Background: a servo motor drives a ball screw through a coupling that allows 0.5 mm of offset. This part holds the motor at the rear end of the actuator's frame. Datum: the motor's mounting face on the shaft axis.

Requirements:
- Motor: 180 mm square flange, pilot 114.3 × 3.2 mm, four M12 screws on a 200 mm circle at 45°. They reach 19.5 mm past the mounting face.
- The motor weighs 35 kg, overhangs 225 mm and gives up to 119 N·m.
- Side plates stand 170 mm apart. M8 screws come through both, 12.5 mm ahead of the datum at z 0 and ±57 mm. The far plate also has 8 mm dowel seats at z ±28 mm.
- Covers lie at z ±90 mm; M5 screws 10 mm ahead, at y ±76 mm.
- The coupling ends 49 mm ahead.
- Thirty a year.

The plate must keep the motor's shaft in line with the screw while 35 kg hangs behind it. That moment is about 35 × 9.81 × 0.11 m = 38 N·m, small for a steel plate. C45 also gives the M12 screws strong threads.

I make it 25 mm thick. The screws' full 19.5 mm then fits inside it, and the M8 threads in its edges have 8.5 mm of steel on each side. The outline, 170 × 180 mm, fills the space between side plates and covers.

The pilot bore is 114.3 mm right through, so it centres the motor and passes the shaft. Two dowels on the far side set the plate's height and squareness; the near side has screws only, so it cannot fight them. The cover threads are just 8 mm deep, because the M12 holes lie below them. It is milled and blackened.

CAD program (CadQuery, mm):

```python
"""Motor plate.

x = 0 is the plate's front face on the shaft axis. The motor's mounting face, the brief's datum, is at x = 25; the motor lies toward +x, and z is up.
MOTOR_X and MOTOR_PLATE_X are places along the whole actuator; local() turns them into the plate's own x.
"""

import cadquery as cq

REAR = (1, 0, 0)
NEAR = (0, -1, 0)
FAR = (0, 1, 0)
DOWN = (0, 0, -1)
UP = (0, 0, 1)
BOTH = (-1, 1)
PRESS_FIT = 0.02
LEAD_IN = 1
PITCH = {5: 0.8, 8: 1.25}
DOWEL_D, DOWEL_L = 8, 24
FRAME_W, FRAME_H = 200, 180
MOTOR_X = 290
SIDE_T = 15
MOTOR_PLATE_T = 25
INNER_W = FRAME_W - 2 * SIDE_T
MOTOR_PLATE_X = MOTOR_X - MOTOR_PLATE_T
MOTOR_PILOT_D = 114.3
MOTOR_PCD = 200
COVER_EDGE = 10


def facing(point, out):
    """A workplane with its z along `out`, and its x along the actuator where it can be."""
    return cq.Workplane(cq.Plane(origin=point, xDir=(0, 1, 0) if out[0] else (1, 0, 0), normal=out))


def local(points, x0):
    return [(x - x0, *rest) for x, *rest in points]


def tap(body, size, face, points, depth):
    """Blind threads at full size, with the tap drill three pitches deeper."""
    drill = round(size - PITCH[size] + 0.001, 1)
    return body.copyWorkplane(face).pushPoints(points).cboreHole(drill, size, depth, depth + 3 * PITCH[size])


MOTOR_PLATE_MID = MOTOR_PLATE_X + MOTOR_PLATE_T / 2
MOTOR_PLATE_SCREWS = [(MOTOR_PLATE_MID, z) for z in (-57, 0, 57)]
MOTOR_PLATE_DOWELS = [(MOTOR_PLATE_MID, way * 28) for way in BOTH]  # on the far side
PLATE_COVER_SCREWS = [(MOTOR_X - COVER_EDGE, way * 76) for way in BOTH]
HALF_DOWEL = DOWEL_L / 2

# the plate and its pilot bore, with a lead-in at both mouths
plate = (
    cq.Workplane("YZ")
    .rect(INNER_W, FRAME_H)
    .circle(MOTOR_PILOT_D / 2)
    .extrude(MOTOR_PLATE_T)
    .edges("%CIRCLE")
    .chamfer(LEAD_IN)
)

# motor bolts
plate = (
    plate.copyWorkplane(facing((MOTOR_PLATE_T, 0, 0), REAR))
    .polarArray(MOTOR_PCD / 2, 45, 360, 4)
    .hole(12, MOTOR_PLATE_T)
)

# side screws
for out in (NEAR, FAR):
    side = facing((0, out[1] * INNER_W / 2, 0), out)
    plate = tap(plate, 8, side, local(MOTOR_PLATE_SCREWS, MOTOR_PLATE_X), 21)

# side dowels
plate = (
    plate.copyWorkplane(facing((0, INNER_W / 2, 0), FAR))
    .pushPoints(local(MOTOR_PLATE_DOWELS, MOTOR_PLATE_X))
    .cboreHole(DOWEL_D - 0.2, DOWEL_D - PRESS_FIT, HALF_DOWEL, HALF_DOWEL + 0.5)
)

# cover screws
for out in (UP, DOWN):
    edge = facing((0, 0, out[2] * FRAME_H / 2), out)
    plate = tap(plate, 5, edge, local(PLATE_COVER_SCREWS, MOTOR_PLATE_X), 8)

result = plate
```
